The legs of a drone splay outward when it lands. A straight member between the two skids is to hold them at their distance.

- It ends in two moulded sockets, 6.5 mm across at the mouth and about 6.2 mm at the floor, 16 mm deep, in which it is glued.
- The socket floors are 268 mm apart, face to face.
- Force along it: 30 N, pull or push.
- It lies 12 mm above the ground, in wet grass, and is seen from all sides.
- Mass counts; so does price.
- One per aircraft, 3,000 a year.

The sockets settle the outside: 6 mm leaves a gap of 0.1 to 0.25 mm for glue, and 268 mm reaches from floor to floor. What remains open is the section and the material.

Push is the harder case for a slender rod. A 6 x 1 mm aluminium tube has 51 mm⁴ of section stiffness, so it buckles at about π² x 69,000 x 51 / 268² = 480 N, far above 30 N. A solid rod would weigh 1.8 times as much for strength that nothing asks for.

I use 6061-T6 tube from stock, sawn to length, with its outer edges chamfered by 0.3 mm so that it enters the sockets without scraping out the glue. Black anodising protects it in wet grass.

The model, in FreeCAD:

```python
"""Cross rod."""

import FreeCAD as App
import Part
from FreeCAD import Vector

LEAD_IN = 0.3
SKID_D = 6
SKID_X = 139
SKID_WALL = 1
TEE_FLOOR = 5
CROSS_L = 2 * (SKID_X - TEE_FLOOR)
outside = SKID_D
bore = SKID_D - 2 * SKID_WALL
length = CROSS_L
edge = LEAD_IN

piece = Part.makeCylinder(outside / 2, length).cut(Part.makeCylinder(bore / 2, length))
if edge:
    rims = [e for e in piece.Edges
            if isinstance(e.Curve, Part.Circle) and abs(e.Curve.Radius - outside / 2) < 1e-6]
    piece = piece.makeChamfer(edge, rims)

result = piece
Part.show(result)
```
